Design the blade for the clockwise rotors, seen from above, of a 2.3 kg folding drone. Two blades make a propeller.

- The blade turns on a 6 mm steel sleeve, parallel to the shaft and 14 mm from it.
- On the sleeve it lies between a plastic washer 11 mm across and a hub plate 4.2 mm above that washer. A rubber ring of 1.5 mm cord shares this space and must be squeezed to 1.2 mm.
- The hub's barrel is 16 mm across. The blade must clear it when straight and fold at least 95° each way.
- Folding takes the blade over the motor, whose flat top is 43 mm across, centred on the shaft, and lies 1.5 mm below the washer's upper face.
- The next rotor's axis is 428 mm away; keep 20 mm between the discs.
- Each propeller lifts 5.6 N at about 3,400 rpm for at most 40 W at the shaft, and 11 N at 4,800 rpm.
- Rain, 0 to 40 °C, and knocks in handling.
- 600 a year, all alike to keep balance simple.

Disc size settles the power. A 190 mm radius needs 25 W ideally, or about 36 W at 70% efficiency; 150 mm would need 45 W. It leaves 48 mm between discs.

A twisted aerofoil in these numbers suits injection moulding. Glass-filled PA6 gives stiffness at about 8 g a blade. The chord is greatest, 27 mm, 43 mm from the pivot and falls to 9 mm at the tip. Pitch falls from 18° to 6° over that length, about 127 mm a turn. The trailing edge ends in a 0.5 mm land, so that the mould can fill.

The eye is 3 mm thick, which squeezes the rubber ring as asked, and 11 mm wide, which clears the barrel by 0.5 mm. The root rises by up to 1.6 mm as it twists, so that no edge over the motor hangs below the eye, and the 1.5 mm there stays free. At 4,800 rpm the blade pulls 180 N; over the eye's 4.8 x 3 mm that is 12.5 MPa. Lift adds bending there, up to about 90 MPa if the spin relieved none of it, so the eye needs a spin test.

CAD program (FreeCAD, mm):

```python
"""Right blade."""

import math

import FreeCAD as App
import Part
from FreeCAD import Vector


def sin(angle):
    return math.sin(math.radians(angle))


def cos(angle):
    return math.cos(math.radians(angle))


EYE_R = 5.5
EYE_T = 3
BLADE_PIN_D = 6
BLADE_NECK, BLADE_BLEND, BLADE_SECTIONS = 7, 25, 20
BLADE_CAMBER, BLADE_CREST, BLADE_NOSE, BLADE_TAIL = 0.06, 0.4, 0.05, 0.5  # a NACA 64xx aerofoil: camber, crest and round nose in chords, the tail's land in mm
BLADE = [(BLADE_NECK, 2 * EYE_R, EYE_T, 0, 0), (15, 14, 2.8, 4, 0.3), (27, 21, 2.5, 13, 1.6), (43, 27, 2.4, 18, 0.8), (66, 26, 2.2, 14.5, 0.5),
         (100, 22, 1.9, 10.5, 0.5), (136, 17, 1.6, 7.7, 0.5), (166, 13, 1.3, 6.4, 0.5), (176, 9, 1.2, 6, 0.5)]


def eased(rows, count):
    """Rows at even steps, on curves that pass through the given ones and never overshoot them."""
    steps = [math.hypot(b[0] - a[0], max(abs(v - u) for u, v in zip(a[1:5], b[1:5]))) for a, b in zip(rows, rows[1:])]
    rates = [[(v - u) / h for u, v in zip(a, b)] for a, b, h in zip(rows, rows[1:], steps)]
    slopes = [rates[0], *([2 * p * q / (p + q) if p * q > 0 else 0 for p, q in zip(a, b)] for a, b in zip(rates, rates[1:])), rates[-1]]
    out = []
    for i in range(count):
        s, k = i * sum(steps) / (count - 1), 0
        while k < len(steps) - 1 and s > steps[k]:
            s, k = s - steps[k], k + 1
        t, h = s / steps[k], steps[k]
        out.append([(1 + 2 * t) * (1 - t) ** 2 * a + t * (1 - t) ** 2 * h * p + t * t * (3 - 2 * t) * b + t * t * (t - 1) * h * q for a, b, p, q in zip(rows[k], rows[k + 1], slopes[k], slopes[k + 1])])
    return out


def blade_blend(row):
    """0 at the square neck, and 1 where the blade has become an aerofoil."""
    return min((row[0] - BLADE_NECK) / BLADE_BLEND, 1)


def blade_point(row, u, side=0):
    """On the back (1), the face (-1) or the mean line (0) of a section, u chords behind its nose."""
    (x, chord, thick, pitch, rise), blend = row, blade_blend(row)
    camber = BLADE_CAMBER * (1 - ((u - BLADE_CREST) / (BLADE_CREST if u < BLADE_CREST else 1 - BLADE_CREST)) ** 2)
    foil = 5 * thick * (0.2969 * math.sqrt(u) - 0.126 * u - 0.3516 * u ** 2 + 0.2843 * u ** 3 - 0.1036 * u ** 4) + u * BLADE_TAIL / 2
    ahead = (0.5 - u) * chord
    return Vector(x, ahead * cos(pitch), rise + ahead * sin(pitch) + blend * camber * chord + side * (blend * foil + (1 - blend) * thick / 2))


def make_spline(points, parameters):
    curve = Part.BSplineCurve()
    curve.interpolate(Points=points, Parameters=parameters)
    return curve.toShape()


def blade_edges(row):
    """Back, round nose, face and the land of the tail."""
    blend, steps = blade_blend(row), [0.0, 0.04, 0.1, 0.2, 0.35, 0.5, 0.7, 0.85, 1.0]
    start = BLADE_NOSE * blend
    back, face = (make_spline([blade_point(row, start + (1 - start) * t, side) for t in steps], steps) for side in (1, -1))
    back_nose, face_nose = back.valueAt(0), face.valueAt(0)
    reach, square = start * row[1] * cos(row[3]) / 0.75, (face_nose - back_nose) * ((1 - blend) / 3)
    pulls = [edge.valueAt(0) + edge.tangentAt(0) * (reach / edge.tangentAt(0).y) + square * way for edge, way in ((back, 1), (face, -1))]
    nose = Part.BezierCurve()
    nose.setPoles([back_nose, *pulls, face_nose])
    return [back, nose.toShape(), face, Part.makeLine(face.valueAt(1), back.valueAt(1))]


def make_left_blade():
    low = -EYE_T / 2
    a, b = Vector(0, EYE_R, low), Vector(0, -EYE_R, low)
    c, d = Vector(BLADE_NECK, -EYE_R, low), Vector(BLADE_NECK, EYE_R, low)
    outline = Part.Wire([
        Part.Arc(a, Vector(-EYE_R, 0, low), b).toShape(),
        Part.makeLine(b, c),
        Part.makeLine(c, d),
        Part.makeLine(d, a),
    ])
    eye = Part.Face(outline).extrude(Vector(0, 0, EYE_T))
    eye = eye.cut(Part.makeCylinder(BLADE_PIN_D / 2 + 0.1, EYE_T + 2, Vector(0, 0, low - 1)))
    sections = [Part.Wire(blade_edges(row)) for row in eased(BLADE, BLADE_SECTIONS)]
    blade = Part.makeLoft(sections, True, False, False, 8)
    return eye.fuse(blade).removeSplitter()


result = make_left_blade().mirror(Vector(0, 0, 0), Vector(0, 1, 0))
Part.show(result)
```
